A lamp's elbow holds its angle by friction between two flat rings. This is the one fixed in the lower casting. Radii are from the hinge axis.

- It rubs dry on a phosphor bronze ring, radius 12.0 to 14.3 mm.
- Its seat is 1.0 mm below the casting's face. The rubbing face must stand 0.5 above that face.
- The casting's wall begins at radius 15.3. Six notches, 60 degrees apart, are 3.3 wide and reach radius 15.95; they may be used to stop rotation.
- Two wires sweep inside it, out to radius 11.6, and must not touch it.
- Squeeze: 214 N. Friction on this face: about 0.5 N m. The arm's overhang adds a tilting moment of 0.55 N m.
- Indoors, adjusted daily for years.
- 5,000 a year.

A flat ring of constant thickness is a stamping: one compound die pierces and blanks it, and tumbling takes off the burr. 304 stainless runs against bronze without plating, which would wear through.

The thickness of 1.5 mm is the seat's depth plus the 0.5 mm that must stand out. The 24 mm bore clears the wires by 0.4 mm, and the 28.6 mm outside matches the bronze. Friction thus acts at a radius of 13.2 mm, near the largest the casting allows, and needs little squeeze. Pressure is only about 1.1 MPa. The tilting moment moves the force 0.55 / 214 = 2.6 mm off centre, so the faces stay in contact all round.

Six tabs, 3 mm wide and reaching radius 15.8, sit in the notches and keep the ring from turning.

The part in build123d (millimetres):

```python
"""Steel ring."""

from build123d import *

ELBOW_RING_D, ELBOW_RING_BORE, ELBOW_RING_T, RING_TAB_W, RING_TAB_R = 28.6, 24, 1.5, 3, 15.8
CUT = Mode.SUBTRACT
FROM_START = (Align.MIN, Align.CENTER)

with BuildPart() as ring:
    with BuildSketch() as plan:
        Circle(ELBOW_RING_D / 2)
        with PolarLocations(0, 6, 30):
            Rectangle(RING_TAB_R, RING_TAB_W, align=FROM_START)
        fillet(plan.vertices().filter_by(lambda v: abs(v.Y) > 1), 0.4)
        Circle(ELBOW_RING_BORE / 2, mode=CUT)
    extrude(amount=ELBOW_RING_T)

result = ring.part
```
